This part holds the brush motor of a floor scrubber and lets a fitter tighten its belt.

Datum: motor shaft axis for y (forward), motor's mounting face for x (toward its body), base plate's top for z. The shaft lies at z 22.6. The motor is 36 mm across, with a 22 mm pilot 2 mm high and four M3 threads on a 28 mm circle, at 45 degrees. The pulley's flange begins at x −4.5. The driven shaft is 53 mm ahead and 74.6 below.

The 2 mm base plate has two slots for M4 screws from below, at x 16, y −10 and x 44, y 10, each with ±2 mm of travel along y. Belt pull is 70 N rated and 175 N at stall. Stay within 30 mm behind the axis and 60 mm above the plate. Constant spray. We build 2,000 a year.

One bend does the job: an upright for the motor and a foot for the slots. It is laser cut from 304, which stands the spray, and needs no tool of its own.

The sheet is 2 mm thick, the same as the motor's pilot is high. An M3 button head of 1.65 mm then ends 0.85 mm short of the pulley's flange, so thicker sheet would soon touch. The upright is 42 mm wide and 44 high, with a 22.4 mm hole for the pilot.

The screws come from below, so the foot carries clinch nuts, of the hardened kind that bites into stainless. They stand 2 mm high under a round motor. At 10 mm either side of the axis they clear it by about 1.6 mm.

Pulling the bracket back 2 mm lengthens the belt's centres by 2 × 53 / 91.5 = 1.2 mm.

CAD program (CadQuery, mm):

```python
"""Motor bracket. Pulled back until the belt is taut, and then screwed tight from below.

Drawn in its place on the scrubber: the brief's datum lies at x -226, y 78, z 100, and the axes run the same way."""

import math
import cadquery as cq

HOUSING_IN = 228
SHEET_T = 2
CLINCH = {3: (4.2, 6.3, 1.5), 4: (5.4, 7.9, 2), 5: (6.4, 8.7, 2)}  # self-clinching nuts: hole, body, height
ROLLER_Y = 131
ROLLER_Z = 48
CARRIER_LOW = 98
CARRIER_TOP = CARRIER_LOW + SHEET_T
MOTOR_Y = 78
BELT_CENTRES = 91.5
MOTOR_Z = ROLLER_Z + math.sqrt(BELT_CENTRES**2 - (ROLLER_Y - MOTOR_Y) ** 2)
DRIVE_X = SHEET_T - HOUSING_IN
BRACKET_SCREWS = [(DRIVE_X + 16, MOTOR_Y - 10), (DRIVE_X + 44, MOTOR_Y + 10)]
MOTOR_PCD = 28

x, z = DRIVE_X - SHEET_T, CARRIER_TOP
right, top = BRACKET_SCREWS[1][0] + 12, CARRIER_TOP + 44

part = (
    cq.Workplane("XZ", origin=(0, MOTOR_Y, 0))
    .polyline([(x, z), (right, z), (right, z + SHEET_T), (DRIVE_X, z + SHEET_T), (DRIVE_X, top), (x, top)])
    .close()
    .extrude(21, both=True)
    .edges(cq.selectors.NearestToPointSelector((DRIVE_X, MOTOR_Y, z + SHEET_T)))
    .fillet(SHEET_T)
    .edges(cq.selectors.NearestToPointSelector((x, MOTOR_Y, z)))
    .fillet(2 * SHEET_T)
)

upright_holes = (
    cq.Workplane("XY", origin=(0, 0, CARRIER_TOP))
    .pushPoints(BRACKET_SCREWS)
    .circle(CLINCH[4][0] / 2)
    .extrude(SHEET_T)
)

motor_face = cq.Workplane("YZ", origin=(-HOUSING_IN, MOTOR_Y, MOTOR_Z))
motor_hole = motor_face.circle(22.4 / 2).extrude(SHEET_T)
motor_screws = motor_face.polarArray(MOTOR_PCD / 2, 45, 360, 4).circle(3.4 / 2).extrude(SHEET_T)

result = part.cut(upright_holes).cut(motor_hole).cut(motor_screws)
```
